This visible part holds a swinging spout down on a kitchen tap without clamping it. The tap's boss is 27.5 mm across and ends in a flat shoulder, the datum; above it stands a male M24 x 1 thread from 2 to 7 mm, then a spring washer and a split ring, both 22.6 mm across, with the ring's top at 10.7 mm, and through everything rises the 20 mm spout tube, over whose foot the part is slipped on. The ring pushes up with about 210 N at most and turns with the spout; the outside is wiped daily and must match polished chrome, and the yearly number is 50,000.

To hold without clamping, the nut must tighten on the boss and not on the spout. Its foot seats on the shoulder, and an inner lip sits at 10.7 mm, exactly where the split ring's top comes. The lip is 4.3 mm thick. Its 20.4 mm hole clears the tube by 0.2 mm all round and still catches the ring over 1.1 mm.

Below the lip a 23 mm bore houses ring and washer, and the M24 x 1 thread fills the first 7 mm. It is turned from brass bar, polished and chromed.

The outside matches the boss at 27.5 mm and tapers to 24 mm over a height of 15 mm. The taper leaves 0.93 mm of wall at the thread's upper end, the thinnest place. A plain cone has no flats, so soft jaws are needed to tighten it.

The model, in CadQuery:

```python
"""Spout nut."""

import cadquery as cq

M24_D = 24
M24_CORE = 23
EDGE = 0.3
BOSS_D = 27.5
BOSS_TOP = 25
STUB_TOP = 32
WAVE_FITTED = 0.7
SPIGOT_COLLAR, SPIGOT_COLLAR_T = STUB_TOP + WAVE_FITTED, 1.5
SPLIT_T = 1.5
SPLIT_AT = SPIGOT_COLLAR + SPIGOT_COLLAR_T
NUT_H, NUT_TOP_D, NUT_EDGE_R = 15, 24, 0.6
NUT_THREAD, NUT_LIP, NUT_HOLE = 7, SPLIT_AT + SPLIT_T - BOSS_TOP, 20.4  # the wave washer keeps the split ring against the lip


def radial(*points):
    """Corners of a half section, from (diameter, length) pairs."""
    return [(d / 2, z) for d, z in points]


nut = (
    cq.Workplane("XZ")
    .polyline(radial((M24_D, 0), (BOSS_D, 0), (NUT_TOP_D, NUT_H), (NUT_HOLE, NUT_H), (NUT_HOLE, NUT_LIP),
                     (M24_CORE, NUT_LIP), (M24_CORE, NUT_THREAD), (M24_D, NUT_THREAD)))
    .close()
    .revolve(360, (0, 0, 0), (0, 1, 0))
)
nut = nut.faces(">Z").edges(cq.selectors.RadiusNthSelector(-1)).fillet(NUT_EDGE_R)
nut = nut.faces("<Z").edges(cq.selectors.RadiusNthSelector(-1)).chamfer(EDGE)

result = nut
```
